The end of a tube cutter's knob needs a cover that also keeps the plastic grip from sliding off. Zero is the grip's end face; positive is outward.

- The grip's end is a ring, 35.1 mm inside and 38.5 mm outside, with low ribs around it. It must be trapped and centred but not crushed.
- The knob body's central boss, 14 mm across, ends at 5.7 mm and has a 5.5 mm hole.
- An M5 x 10 pan-head screw holds everything onto the feed screw. Its head is 9.5 mm across and 3.7 mm high, and it should not stand out.
- The tool's length leaves room up to 11.5 mm.
- The cap is handled with gloves, gets knocked, and should match chromed metal.
- 50,000 a year.

Zinc die casting, chrome plated, gives a hard end that matches the other metal at this volume.

The cap is a shell, 38 mm across at the rim and coned to 24 mm at its end, 11.5 mm long. A lip 34.9 mm across reaches 1.3 mm into the grip and centres it with 0.1 mm a side. The rim just meets the grip's end.

The screw's force takes another path. A central boss with a 1.6 mm floor lands on the knob body at 5.7 mm, so the screw clamps metal to metal and the plastic is only trapped. The screw's head lies in a hole 11.5 mm across and 4.2 mm deep, 0.5 mm below the surface.

The shell is cored from inside to an end wall of 2.2 mm, and the mould parts at the rim.

The model, in FreeCAD:

```python
"""Knob cap."""

import math

import FreeCAD as App
import Part
from FreeCAD import Vector

CAP_X = -69.5
KNOB_END = -81
KNOB_WALL = 2.2
CAP_FLOOR = 1.6
SCREW_HOLE = 5.5
GRIP_WALL = 1.7
CAP_LIP = 1.3
GRIP_D = (33, 38.5)
CAP_D, CAP_RIM, CAP_RIM_R, CAP_END_D, CAP_HOLE, CAP_HOLE_DEEP = 38, 4, 0.7, 24, 11.5, 4.2
CAP_L = CAP_X - KNOB_END


def outline(*corners):
    """A polygon face; a corner's third number is its radius."""
    points = [Vector(c[0], 0, c[1]) for c in corners]
    bends = []
    for i, corner in enumerate(corners):
        point = points[i]
        if len(corner) == 2:
            bends.append((point,))
            continue
        radius = corner[2]
        back = (points[i - 1] - point).normalize()
        ahead = (points[(i + 1) % len(points)] - point).normalize()
        half = back.getAngle(ahead) / 2
        length = radius / math.tan(half)
        middle = point + (back + ahead).normalize() * (radius / math.sin(half) - radius)
        bends.append((point + back * length, middle, point + ahead * length))
    edges = []
    for i, bend in enumerate(bends):
        edges.append(Part.LineSegment(bends[i - 1][-1], bend[0]).toShape())
        if len(bend) == 3:
            edges.append(Part.Arc(*bend).toShape())
    return Part.Face(Part.Wire(edges))


def turned(*corners):
    """An outline of (radius, z) corners, revolved about z."""
    return outline(*corners).revolve(Vector(0, 0, 0), Vector(0, 0, 1), 360)


rim, lip, hole, screw = CAP_D / 2, GRIP_D[1] / 2 - GRIP_WALL - 0.1, CAP_HOLE / 2, SCREW_HOLE / 2
seat = CAP_L - CAP_HOLE_DEEP
# A shell with a rim that holds the grip on its shoulder, a lip that centres it, and a boss that bears on the knob body
cap = turned((lip - 1.5, -CAP_LIP), (lip - 0.2, -CAP_LIP), (lip, 0), (rim, 0, CAP_RIM_R), (rim - 0.1, CAP_RIM, 2), (CAP_END_D / 2, CAP_L, 0.8),
             (hole, CAP_L), (hole - 0.2, seat, 0.4), (screw, seat), (screw + 0.1, seat - CAP_FLOOR), (hole + 1.6, seat - CAP_FLOOR),
             (hole + 1.8, CAP_L - KNOB_WALL, 0.8), (CAP_END_D / 2 - 1, CAP_L - KNOB_WALL, 0.8), (lip - 1.7, CAP_RIM + 0.5, 2))

result = cap
Part.show(result)
```
